A bench instrument stands on feet under its removable floor panel. Along the front and the rear, a rail joins the housing wall to that panel.

- Datum: middle of the wall's inner face, at the panel's upper face.
- Wall: 1.5 mm steel, straight for 382 mm, later powder coated.
- Panel: 2 mm steel, with holes for M4 screws from below at −170, 0 and +170 mm, 11.5 mm in from the wall.
- An opening in the panel starts 21.5 mm from the wall; keep clear of it.
- Load: up to 200 N down onto the panel. When the housing is lifted, about 30 N of floor hangs on six screws, three of them in this rail.
- The panel comes off for service, with no access to loose nuts.
- Needed: 200 a year.

The rail needs one face on the wall and one on the floor, so standard steel angle already has the right section. It is sawn to 370 mm, which stays inside the 382 mm straight part of the wall. Mild steel can be welded to the steel wall before coating.

I choose 20 × 20 × 4 mm. The 20 mm leg ends 1.5 mm before the floor's opening. The 4 mm thickness takes M4 threads directly: at 0.7 mm pitch that is more than five turns, so no loose nuts are needed. The three holes are drilled and tapped through the level leg, 11.5 mm from the heel.

The downward load passes from the wall through the level leg straight onto the panel, so the screws do not carry it. They carry only the hanging floor, about 5 N each. The holes are symmetrical about the middle, so the same rail turned round serves the opposite wall.

The part in CadQuery (millimetres):

```python
"""Floor rail."""

import cadquery as cq

SHEET = 1.5
DEPTH = 358
INNER_Y = DEPTH / 2 - SHEET
FLOOR_ANGLE = (20, 4)
FLOOR_RAIL_L = 370
FLOOR_SCREW_X, FLOOR_SCREW_Y = (-170, 0, 170), 166

FLOOR_RAIL_HOLES = [(x, INNER_Y - FLOOR_SCREW_Y) for x in FLOOR_SCREW_X]


def angle_rail(length, leg, thickness, holes, size):
    """Steel angle along X with its heel on the axis, tapped through the level leg."""
    return (
        cq.Workplane("YZ")
        .polyline([
            (0, 0),
            (leg, 0),
            (leg, thickness),
            (thickness, thickness),
            (thickness, leg),
            (0, leg),
        ])
        .close()
        .extrude(length / 2, both=True)
        .copyWorkplane(cq.Workplane("XY", origin=(0, 0, thickness)))
        .pushPoints(holes)
        .hole(size, thickness)
    )


result = angle_rail(FLOOR_RAIL_L, *FLOOR_ANGLE, FLOOR_RAIL_HOLES, 4)
```
